This is the top of a drone's battery cage, and it also carries the two battery inlets at the rear. Measure from the cage's centre, y to the rear, z up from the roof's underside.

- Four 12 mm posts below, at x ±77, y ±116, tapped M5.
- Four 10 mm hangers above, at ±48, ±104, tapped M4. The frame plate they hang from is at z = 29.
- Side walls 1 mm thick, at x ±85, with tabs 20 mm long at y ±62.
- Two XT90 inlets facing rearward at x ±23, z = 17: body 22 x 11.5 mm, flange 40 x 14, M3 threads 16 mm to each side. Allow 60 N to pull a plug.

In a hard landing each post pulls down with 120 N. The leads run above your part, under the frame plate. At the roof's height the landing legs' fittings stand outside x = ±94. One per aircraft, 50 a year.

One sheet can be both roof and inlet panel if its rear edge is bent up. I use 2 mm 5052-H32, which takes a 2.5 mm inside radius, laser-cut, 178 x 250 in plan.

The tab is 92 mm wide, with 2 mm reliefs beside it, and its top is at z = 27, 2 mm under the frame plate. Both plugs pulled together, 120 N at 17 mm, bend its root at about 33 MPa.

A window of 150 x 176 mm saves weight. It leaves strips 37 mm wide at front and rear, which carry the load from posts to hangers, 29 mm sideways. The narrowest place is beside the tab's relief, where the hanger's hole leaves 27 mm: 120 × 29 / 18 mm³ = 193 MPa, about where 5052-H32 yields. The hanger's clamped end takes part of that moment, but this spot needs a drop test. The slots for the walls' tabs have 0.5 mm of play in thickness and 0.4 in length.

CAD program (CadQuery, mm):

```python
"""Cage roof."""

import cadquery as cq

CLEAR = {3: 3.4, 4: 4.5, 5: 5.5}
CAGE = (178, 250)
CAGE_Z = 300
CAGE_PLATE_T = 2
CAGE_H = 114
POST_AT = (77, 116)
SIDE_WALL_X = 85
SIDE_WALL_T = 1
TAB_L = 20
TAB_Y = 62
CAGE_HANGER_AT = (48, 104)
ROOF_WINDOW = (150, 176)
RELIEF_W = 2
ROOF_TAB_W, ROOF_TAB_TOP, ROOF_BEND_R = 92, 443, 2.5
INLET_X = 23
INLET_Z = 433
INLET = (22, 11.5)
INLET_SCREW_X = 16
CAGE_FLOOR_Z = CAGE_Z + CAGE_PLATE_T
ROOF_Z = CAGE_FLOOR_Z + CAGE_H


def corners(x, y):
    return [(x, y), (-x, y), (-x, -y), (x, -y)]


def cage_plate():
    return (
        cq.Workplane("XY")
        .box(*CAGE, CAGE_PLATE_T, centered=(True, True, False))
        .edges("|Z")
        .fillet(CAGE[0] / 2 - POST_AT[0])
        .pushPoints(corners(*POST_AT))
        .circle(CLEAR[5] / 2)
        .cutBlind(CAGE_PLATE_T)
        .pushPoints(corners(SIDE_WALL_X, TAB_Y))
        .rect(SIDE_WALL_T + 0.5, TAB_L + 0.4)
        .cutBlind(CAGE_PLATE_T)
    )


def upstand(y, t, radius, width, top):
    """A flange bent up from a sheet on z = 0; its inner face is at y."""
    root = y - (radius + 1)
    return (
        cq.Workplane("YZ")
        .moveTo(root, 0)
        .lineTo(y - radius, 0)
        .tangentArcPoint((y + t, radius + t), relative=False)
        .lineTo(y + t, top)
        .lineTo(y, top)
        .lineTo(y, radius + t)
        .tangentArcPoint((y - radius, t), relative=False)
        .lineTo(root, t)
        .close()
        .extrude(width / 2, both=True)
    )


ROOF_TAB_Y = CAGE[1] / 2 - CAGE_PLATE_T


def roof_plate():
    window = (
        cq.Workplane("XY")
        .box(*ROOF_WINDOW, CAGE_PLATE_T, centered=(True, True, False))
        .edges("|Z")
        .fillet(4)
    )
    return (
        cage_plate()
        .cut(window)
        .pushPoints(corners(*CAGE_HANGER_AT))
        .circle(CLEAR[4] / 2)
        .cutBlind(CAGE_PLATE_T)
        .pushPoints([(0, ROOF_TAB_Y - ROOF_BEND_R - 1 + CAGE[1] / 2)])
        .rect(ROOF_TAB_W + 2 * RELIEF_W, CAGE[1])
        .cutBlind(CAGE_PLATE_T)
    )


def inlet_openings():
    plane = cq.Workplane("XZ", origin=(0, ROOF_TAB_Y, INLET_Z - ROOF_Z))
    inlets = (
        plane.pushPoints([(-INLET_X, 0), (INLET_X, 0)])
        .rect(INLET[0] + 0.6, INLET[1] + 0.6)
        .extrude(-CAGE_PLATE_T)
        .edges("|Y")
        .fillet(1)
    )
    screws = (
        plane.pushPoints([(x + dx, 0) for x in (-INLET_X, INLET_X) for dx in (-INLET_SCREW_X, INLET_SCREW_X)])
        .circle(CLEAR[3] / 2)
        .extrude(-CAGE_PLATE_T)
    )
    return inlets, screws


inlets, screws = inlet_openings()
roof = (
    roof_plate()
    .union(upstand(ROOF_TAB_Y, CAGE_PLATE_T, ROOF_BEND_R, ROOF_TAB_W, ROOF_TAB_TOP - ROOF_Z))
    .cut(inlets)
    .cut(screws)
)

result = roof
```
